Half of a floating screw drum: this shell gives lift, pushes against silt and keeps a shut air space round a drive tube of 60.3 mm. From the drum's middle plane, a support ring fills the open end; it is 151.2 mm across to z = 15, then 149.1 mm, with a 3 mm O-ring at z = 22. At the far end a 55.2 mm hub carries a 3 mm O-ring at z = 321, and a fixed cover begins at z = 333. Two 10 mm bushes, opposite each other at z = 9, hold the shell. The screw is right-hand and advances 200 mm a turn. Nothing may pass 110 mm radius. It must bear 13.4 N m, 420 N of thrust, 1 bar outside and a 0.5 bar leak test inside, in gritty sewage. A hundred a year.

A helical blade locks the part in any mould that opens straight, so it is sintered in PA12 with the blades grown on. Its core is 147 mm across with a 3 mm wall, but between the band and the core the wall thins to 2.26 mm, at z = 62. At 1 bar the hoop stress is 0.1 x 73.5 / 3 = 2.5 MPa in the core and 0.1 x 74.3 / 2.26 = 3.3 MPa at the thin place; collapse is the real risk and has to be tested.

Two blades start opposite each other, which puts a crest every 100 mm. They reach 92.5 mm radius, are 2.4 mm wide at the tip, thicken and blend into the core at the root, and fade out along the taper. Their ends still stand up to 1.2 mm proud at z = 319 and are filed flush, so that rope finds no step.

The seal bores are turned, 149.6 mm at the ring and 55.6 mm at the neck. The mouth is opened to 151.6 mm past the bush holes, then ramps down, so the O-ring isn't cut on their edges. A band of 161 mm leaves 4.7 mm of wall for the bushes.

The part in CadQuery (millimetres):

```python
"""Right rear shell."""

from math import sqrt
import cadquery as cq

BLADE_R = 92.5
CORE_R = 73.5
BAND_R = 80.5
DRUM_END, END_R, TAPER_START, BAND_FLAT, BAND_END = 330, 46, 225, 26, 72
LEAD, BLADE_TIP, BLADE_FLANK, BLADE_BLEND, BLADE_STEP = 200, 2.4, 0.075, 3, 10
BLADE_STARTS, CREST_FROM, BLADE_RUN_OUT = (0, 180), 210, 5
REAR_CRESTS = (92, 91.2, 90, 88.2, 85.8, 82.8, 79.2, 75, 70, 64.5, 58.5)  # crest radius at each step along the taper
TAPER_R = ((DRUM_END - TAPER_START) ** 2 + (CORE_R - END_R) ** 2) / (2 * (CORE_R - END_R))
SHELL_WALL, SOCKET_R, NECK_R, NECK_START = 3, 74.8, 27.8, 313
SOCKET_MOUTH_R, SOCKET_MOUTH_L, SOCKET_RAMP_END = 75.8, 15, 18  # wider than the O-ring stands, so that it passes the screw holes untouched
SOCKET_BORE = [(SOCKET_MOUTH_R + 0.5, 0), (SOCKET_MOUTH_R, 1.4), (SOCKET_MOUTH_R, SOCKET_MOUTH_L),
               (SOCKET_R, SOCKET_RAMP_END), (SOCKET_R, 45)]  # both seal bores are turned, with 20 degree lead-ins
NECK_BORE = [(NECK_R + 0.9, NECK_START), (NECK_R, NECK_START + 2.5), (NECK_R, DRUM_END)]
SHELL_SCREW_Z = 9
REAR_SCREW_ANGLE = -58
SHEAR_D = 10
SIDES = (-1, 1)


def core_radius(z):
    if z > TAPER_START:
        return CORE_R - TAPER_R + sqrt(TAPER_R ** 2 - (z - TAPER_START) ** 2)
    t = min(max((z - BAND_FLAT) / (BAND_END - BAND_FLAT), 0), 1)
    return BAND_R + (CORE_R - BAND_R) * t * t * (3 - 2 * t)


def blade_section(z, crest):
    """A tapered flight, blended into the core at both sides."""
    def flank(r, side):
        return r, z + side * (BLADE_TIP / 2 + BLADE_FLANK * (BLADE_R - r))

    roots = [flank(core_radius(z), side)[1] for side in SIDES]
    blend = min(BLADE_BLEND, 0.5 * (crest - core_radius(roots[0])))
    knees = [flank(core_radius(root) + 0.7 * blend, side) for root, side in zip(roots, SIDES)]
    feet = [(core_radius(root + 0.7 * side * blend) - 0.1 * blend, root + 0.7 * side * blend) for root, side in zip(roots, SIDES)]
    (_, back), (_, front) = (flank(crest, side) for side in SIDES)
    return (
        cq.Workplane("XZ")
        .moveTo(*knees[0])
        .lineTo(crest, back)
        .lineTo(crest - 0.3 * (front - back - BLADE_TIP), front)
        .lineTo(*knees[1])
        .radiusArc(feet[1], blend)
        .lineTo(core_radius(z) - 0.6 - 0.5 * blend, z)
        .lineTo(*feet[0])
        .radiusArc(knees[0], blend)
        .close()
    )


def blade_sections(start):
    crests = [BLADE_R] * (CREST_FROM // BLADE_STEP + 2) + list(REAR_CRESTS)
    stations = [((k - 2) * BLADE_STEP, crest) for k, crest in enumerate(crests)]
    end = stations[-1][0] + BLADE_RUN_OUT
    sections = [(z, blade_section(z, crest)) for z, crest in stations]
    sections.append((end, blade_section(end, core_radius(end) + 3).translate((-2, 0, 0))))
    return [section.rotate((0, 0, 0), (0, 0, 1), start + 360 * z / LEAD).val() for z, section in sections]


def bladed_half():
    """Half a float with a right-hand, two-start blade."""
    inner, wall_end, bulge = CORE_R - SHELL_WALL, DRUM_END - 4, 270
    shell = (
        cq.Workplane("XZ")
        .polyline([(inner, BAND_END), *reversed(SOCKET_BORE), (SOCKET_BORE[0][0], -30), (BAND_R, -30), (BAND_R, BAND_FLAT)])
        .spline([(CORE_R, BAND_END)], tangents=[(0, 1), (0, 1)], includeCurrent=True)
        .lineTo(CORE_R, TAPER_START)
        .threePointArc((core_radius(bulge), bulge), (END_R, DRUM_END))
        .polyline([*reversed(NECK_BORE), (NECK_R + 4, NECK_START), (NECK_R + 4, wall_end),
                   (core_radius(wall_end) - SHELL_WALL, wall_end)], includeCurrent=True)
        .threePointArc((core_radius(bulge) - SHELL_WALL, bulge), (inner, TAPER_START))
        .close()
        .revolve(360, (0, 0, 0), (0, 1, 0))
    )
    for start in BLADE_STARTS:
        shell = shell.union(cq.Workplane(obj=cq.Solid.makeLoft(blade_sections(start))))
    return shell.cut(cq.Workplane("XY").rect(300, 300).extrude(-100))


def shell_half():
    shell = bladed_half()
    hole = cq.Workplane("YZ", origin=(BAND_R + 1, 0, SHELL_SCREW_Z)).circle(SHEAR_D / 2).extrude(-8)
    for angle in (REAR_SCREW_ANGLE, REAR_SCREW_ANGLE + 180):
        shell = shell.cut(hole.rotate((0, 0, 0), (0, 0, 1), angle))
    return shell


result = shell_half()
```
